The suction fan on the front of a dirty-water tank has to draw air from above the water and never the water itself. Design the pipe inside the tank that does this.

Datum: the centre of a 40 mm hole in the outer face of the 5 mm HDPE wall; x points out of the tank, z up. The fan's face is at x 4. Full water level is z 30, and the tank's ceiling is at z 135.

The other end faces down at x -112, where a hand can reach it through the hatch. A float cage clips over it by hand, on a rim 41.6 mm across and 3 mm long whose upper edge is at z 80. Its 36 mm ball must seal against the pipe's mouth. Suction reaches 12 kPa; the air is wet and dirty. The joint at the wall must be airtight. 300 a year.

The pipe goes into an HDPE tank for good, so it is HDPE too and can be welded airtight. It is rotomoulded as one hollow piece. Its bends all lie in one plane, which is where the mould parts. The ends are moulded shut and then drilled open.

From the wall it runs back 38 mm, rises to a centreline at z 112, crosses over and turns down to its mouth. The outside is 40 mm, so its top reaches z 132, 3 mm below the ceiling. The mouth is 47 mm above full water.

The bore is 34 mm, which leaves a 3 mm wall and a seat that the 36 mm ball cannot pass. Both ends have the same 41.6 mm barb. One takes the cage; the other snaps through the 40 mm hole against a 45 mm collar, and holds the pipe while it is welded. That barb stands 3 mm out, 1 mm short of the fan.

CAD program (CadQuery, mm):

```python
"""Air pipe."""

import cadquery as cq

TANK_WALL = 5
AIR_BORE = 34
AIR_END = (-112, 0, 80)

AIR_WAY = (
    cq.Workplane("XZ")
    .moveTo(0, 0)
    .lineTo(-14, 0)
    .tangentArcPoint((-38, 24), relative=False)
    .lineTo(-38, 88)
    .tangentArcPoint((-62, 112), relative=False)
    .lineTo(-88, 112)
    .tangentArcPoint((-112, 88), relative=False)
    .lineTo(-112, 80)
    .wire()
)

# The swan neck as it leaves its mould, with a barb at each shut end.
barb = (
    cq.Workplane("XZ")
    .polyline([(0, 0), (20.8, 0), (20.8, 0.8), (19.6, 3), (0, 3)])
    .close()
    .revolve(360, (0, 0), (0, 1))
)
collar = cq.Workplane("YZ", origin=(-TANK_WALL, 0, 0)).circle(45 / 2).extrude(-3)
form = (
    cq.Workplane("YZ")
    .circle(20)
    .sweep(AIR_WAY, transition="transformed")
    .union(collar)
    .union(barb.rotate((0, 0, 0), (0, 1, 0), 90))
    .union(barb.rotate((0, 0, 0), (1, 0, 0), 180).translate(AIR_END))
)

# The air way, opened through both barbs
air = cq.Workplane("YZ").circle(AIR_BORE / 2).sweep(AIR_WAY, transition="transformed")
pipe = (
    form.cut(air)
    .cut(cq.Workplane("YZ").circle(AIR_BORE / 2).extrude(3 + 1))
    .cut(cq.Workplane("XY", origin=AIR_END).circle(AIR_BORE / 2).extrude(-(3 + 1)))
)

result = pipe
```
